- Holder for one end of a removable guide rail in a wafer scriber. The user pulls the rail up and out by hand to change the cutter, then presses it back.
- The rail's end is 5 mm thick and reaches 9.75 mm into the post.
- The holder lives in a slot in an aluminium post: 7.5 mm wide, 11 mm deep, open at the top, with a round bottom centred on the rail's axis. The post's foot ends 3 mm above that axis.
- In the slot's end wall is a 4 mm hole, 2.5 mm deep, 1 mm below the rail's axis.
- Loads: about 17 N sideways in scoring and up to 78 N from a careless hand. Pulling the rail also pulls the holder upward.
- 15 to 30 °C, glass dust, isopropanol.
- 400 a year, two in each tool.

The rail must click in and come out without a tool, so something has to flex. I use nylon, which gives without marking the steel, and mill it from cast PA6; at 400 a year a mould would not pay.

The bore is 5 mm, and above it the mouth narrows to 4.8 mm over the first 7 mm from the post's face. Each lip must move 0.1 mm as the rail passes. The mouth then flares to 5.6 mm at the top and leads the rail in. Pull-out force is estimated at 33 N per seat for lips that are free and grip along the rail's whole 9.75 mm; these grip along less, as told below.

The lips need room, so the sides are flat and stand 0.4 mm clear of the slot. Under a hard sideways push the slot's wall backs them after that 0.4 mm. Below, the seat is round and bonded into the slot.

Glue holds poorly on nylon, so a 3.96 mm peg enters the hole in the end wall and keeps the seat down. A 1 mm wall closes the bore behind the rail's end. It also ties the lips together, only 0.25 mm from the rail's end, so there they cannot move their 0.1 mm, and with a 4.8 mm mouth all the way to the wall the pull would be above the 33 N that free lips would give. Over the 3 mm next to this wall the mouth is therefore 5.2 mm wide from the rail's axis up. The rail passes there with 0.1 mm to spare on each side, and only the free part of the lips grips. A 1 mm end mill cuts this widening from above. That leaves 7 mm of grip and an estimated 33 × 7 / 9.75 = 24 N per seat, which is to be tested.

CAD program (FreeCAD, mm):

```python
"""Rod seat. The origin is on the rail's axis, in the post's face; y is up and z runs into the post."""

import FreeCAD as App
import Part
from FreeCAD import Vector
from math import sqrt

FOOT_H = 23.5
BAR_H = 20.5
GUIDE_END_D = 5
SEAT_W, SEAT_L, SEAT_END = 7.5, 11, 1
SEAT_MOUTH, SEAT_FLARE, SEAT_RELIEF = 4.8, 5.6, 0.4  # lips with a lead-in click over the guide rod
PEG_D, PEG_L, PEG_DROP = 4, 2.5, 1  # a peg in the slot's end holds the seat down
SEAT_TOP, SEAT_LIP = FOOT_H - BAR_H, sqrt(GUIDE_END_D**2 - SEAT_MOUTH**2) / 2
RUN = 0.04
SLIP = 0.2
SEAT_CLEAR_W, SEAT_CLEAR_L = GUIDE_END_D + SLIP, 3  # next to the end wall, which ties the lips, the mouth clears the rod


def arc_and_lines(bottom, points):
    """A face bounded by lines through the points and an arc from the last point through the bottom to the first."""
    lines = [Part.LineSegment(a, b).toShape() for a, b in zip(points, points[1:])]
    arc = Part.Arc(points[-1], Vector(0, bottom, 0), points[0]).toShape()
    return Part.Face(Part.Wire(lines + [arc]))


def seat_outline():
    """Round below, where it is bonded; its flat sides stand clear of the slot, so that the lips can give."""
    x = SEAT_W / 2 - SEAT_RELIEF
    y = -sqrt((SEAT_W / 2)**2 - x**2)
    return arc_and_lines(-SEAT_W / 2, [Vector(x, y, 0), Vector(x, SEAT_TOP, 0), Vector(-x, SEAT_TOP, 0), Vector(-x, y, 0)])


outline = seat_outline()
seat = outline.extrude(Vector(0, 0, SEAT_L))
slot = arc_and_lines(-GUIDE_END_D / 2, [
    Vector(SEAT_MOUTH / 2, SEAT_LIP, 0),
    Vector(SEAT_FLARE / 2, SEAT_TOP, 0),
    Vector(-SEAT_FLARE / 2, SEAT_TOP, 0),
    Vector(-SEAT_MOUTH / 2, SEAT_LIP, 0),
])
seat = seat.cut(slot.extrude(Vector(0, 0, SEAT_L - SEAT_END)))
clearance = Part.makeBox(SEAT_CLEAR_W, SEAT_TOP, SEAT_CLEAR_L, Vector(-SEAT_CLEAR_W / 2, 0, SEAT_L - SEAT_END - SEAT_CLEAR_L))
seat = seat.cut(clearance)
peg = Part.makeCylinder((PEG_D - RUN) / 2, PEG_L - SLIP, Vector(0, -PEG_DROP, SEAT_L))
seat = seat.fuse(peg).removeSplitter()

result = seat
Part.show(result)
```
